Between a drone's frame and its landing skid runs one straight member, 21 degrees from vertical, which takes 170 N from the ground in a hard landing. Measured up from the skid's axis, a moulded clamp with a 25 mm bore offers a ledge at 12 mm and an M3 bolt at 40 mm; a metal socket with a 25.05 mm bore begins at 465.5 mm, has an M4 bolt at 477.5 mm and a stop at 511.5 mm, and both bolts lie in the plane of the lean. A 2.4 GHz aerial hangs alongside, 20 mm from the axis, and must not be shadowed; 600 are needed a year, for wet grass, from a shop that cannot work carbon fibre.

Metal beside the aerial would shadow it, so I take rolled G10 tube, which radio waves pass. It is 25 mm outside with a 1 mm wall, sawn to 499.5 mm to stand between ledge and stop. It weighs about 70 g.

The worst bending is at the socket's mouth. The lever is 465.5 mm x sin 21° = 167 mm, so the moment is 28 N m. The section modulus is 435 mm³, which gives 65 MPa.

Two holes go right through: 3.2 mm at 28 mm from the lower end, and 4.1 mm at 34 mm from the upper. Both lie in the plane of bending, where the fibres work hardest. At the upper hole I expect a local 135 MPa against about 300, still to be tested. One jig drills both, so that they stay parallel and the skid points fore and aft.

CAD program (CadQuery, mm):

```python
"""Leg tube, of G10 in spite of the name carbon_tube. Z runs up the leg from the tube's lower end, 12 mm above the skid's axis; the holes run along X, in the plane of the lean."""

import math
import cadquery as cq

LOWER_Z = 507
TUBE_WALL = 1
SPLAY = 21
LEG_D = 25
SKID_D = 20
PAD_D = 44
SKID_Z = PAD_D / 2
LEG_S = (LOWER_Z - SKID_Z) / math.cos(math.radians(SPLAY))
SOCKET_STOP = 8
CROSS_BOLT_AT = 42
CROSS_HOLE = 4.1
TEE_PIN_Y = 40
TEE_PIN_HOLE = 3.2
LEG_FROM = SKID_D / 2 + 2
LEG_L = LEG_S - SOCKET_STOP - LEG_FROM


def ring(bore, d, length):
    return cq.Workplane("XY").circle(d / 2).circle(bore / 2).extrude(length)


def carbon_tube(d, length):
    return ring(d - 2 * TUBE_WALL, d, length)


LEG_HOLES = [(LEG_L + SOCKET_STOP - CROSS_BOLT_AT, CROSS_HOLE), (TEE_PIN_Y - LEG_FROM, TEE_PIN_HOLE)]
d = LEG_D
length = LEG_L
holes = LEG_HOLES

tube = carbon_tube(d, length)
for z, hole_d in holes:
    tube = tube.cut(cq.Workplane("YZ", origin=(0, 0, z)).circle(hole_d / 2).extrude(d, both=True))

result = tube
```
